Beside a gantry's runway an energy chain, 115 mm wide with links 56 mm high, rolls out along a support as the bridge travels; this is the front half of that support. Measured from the frame's front end, three welded brackets carry it at 630, 1,905 and 3,180 mm, the next half begins at 3,481 mm, and the cables arrive from below at about 260 mm. The chain's fixed end has two M6 threads at 833 mm, 12 mm either side of its centre line; chain and cables weigh under 5 kg a metre, and 40 trays are needed a year.

The chain has to lie flat and must not wander sideways, which is what a channel gives. This one is S235, 127 x 44.45 mm with a 3 mm wall. Inside it is 121 mm wide, so the chain has 3 mm of play on each side.

It starts at 330 mm, behind the point where the cables come up, so that they can bend into its open end. At 3,150 mm long it stops 1 mm short of the next half, and the chain lies flat across the joint wherever the bridge stands, since its bend never comes nearer than 3,565 mm.

Two 6.6 mm holes, 503 mm from the front end, take the screws for the chain's fixed end from below. Loads are small: 5 kg a metre over 1,275 mm between brackets bends it by about 10 N m. The channel is sawn to length and drilled, and its ends are deburred for the cables' sake.

CAD program (FreeCAD, mm):

```python
"""Front tray. x runs back from its own front end, which lies 330 mm behind the frame's; its underside is on z = 0."""

import FreeCAD as App
import Part
from FreeCAD import Vector

CLEAR = {4: 4.5, 5: 5.5, 6: 6.6, 8: 9, 10: 11, 12: 13.5, 16: 17.5, 20: 22}  # ISO 273, medium
UP = Vector(0, 0, 1)
CHAIN_SCREWS = [(18, -12), (18, 12)]  # from the chain's end, and across it
TRAY_W, TRAY_H, TRAY_WALL = 127, 44.45, 3
TRAY_L = 3150
TRAY_Y = 330
BRIDGE_Y = 1275
TRAVEL_CHAIN_FIXED, TRAVEL_CHAIN_MOVING = 3000, 2690  # the straight runs as drawn
TRAVEL_CHAIN_Y = -150  # its moving end, from the bridge's middle


def drill(shape, points, along, d, depth):
    return shape.cut([Part.makeCylinder(d / 2, depth, p, along) for p in points])


def channel(w, h, wall, length):
    outer = Part.makeBox(length, w, h, Vector(0, -w / 2, 0))
    inner = Part.makeBox(length, w - 2 * wall, h - wall, Vector(0, -w / 2 + wall, wall))
    return outer.cut(inner)


TRAVEL_CHAIN_START = BRIDGE_Y + TRAVEL_CHAIN_Y + TRAVEL_CHAIN_MOVING - TRAVEL_CHAIN_FIXED
chain_end = TRAVEL_CHAIN_START - TRAY_Y

part = channel(TRAY_W, TRAY_H, TRAY_WALL, TRAY_L)
part = drill(part, [Vector(chain_end + x, y, 0) for x, y in CHAIN_SCREWS], UP, CLEAR[6], TRAY_WALL)

result = part.removeSplitter()
Part.show(result)
```
